In each coil of a 600 V transformer, an earthed copper screen lies inside the high-voltage winding. This part insulates the two from each other.

- Voltage: 600 V in service, and impulses of 10 kV.
- Datum: the leg's axis, at the coil's mid-height. The screen measures 187 x 119 mm outside, with corners of 25.5 mm radius, centred 3 mm right of the datum.
- The screen's earth tail, 20 mm wide and 1 mm thick, lies on its left face and leaves at the bottom.
- Screen and high-voltage winding are both 300 mm high; the complete coil is 320 mm.
- About 70 W from the inner winding may pass outward through this part.
- Coils stand only 165 mm apart, and each millimetre of thickness here lengthens a coil by 2 mm.
- Temperature: up to 155 °C on average, after varnishing and baking.
- 900 a year.

Thickness is a compromise between voltage, heat and room. I take 1 mm of aramid paper, wound over the screen in several turns so that a flaw in one is covered by the next. An impulse puts 10 kV/mm on it; such paper typically stands over 20.

The heat costs little. Over a girth of 0.58 m and a height of 0.3 m, 70 W is about 400 W/m². At 0.14 W/mK, typical for aramid, that makes 400 x 0.001 / 0.14 = 3 K.

The barrier is 320 mm high, 10 mm more than the windings at each end. A discharge would have to creep out over that edge and back, about 21 mm, or 11 where a lead passes the edge, instead of jumping straight across.

On the left it stands 1 mm further out, which makes room for the earth tail. Its inside is therefore 188 x 119 mm. Winding the paper in place makes it follow the screen's round corners, without a seam from end to end.

The part in FreeCAD (millimetres):

```python
"""Winding barrier."""

import FreeCAD as App
import Part
from FreeCAD import Vector

LEG_W = 70
STACK = 132
WINDING_H, PACKING_H = 300, 10
COIL_H = WINDING_H + 2 * PACKING_H
BAR_T = 3
TAIL_T = 1
BARRIER = (24.5, 25.5, 2 * BAR_T, TAIL_T)
layer = BARRIER
height = COIL_H

inner, outer, right, left = layer


def rounded_block(build):
    length = STACK + 2 * build + right + left
    width = LEG_W + 2 * build
    corner = Vector((right - left) / 2 - length / 2, -width / 2, -height / 2)
    block = Part.makeBox(length, width, height, corner)
    upright = [e for e in block.Edges if e.BoundBox.ZLength > height / 2]
    return block.makeFillet(build + 1, upright)


ring = rounded_block(outer).cut(rounded_block(inner))

result = ring
Part.show(result)
```
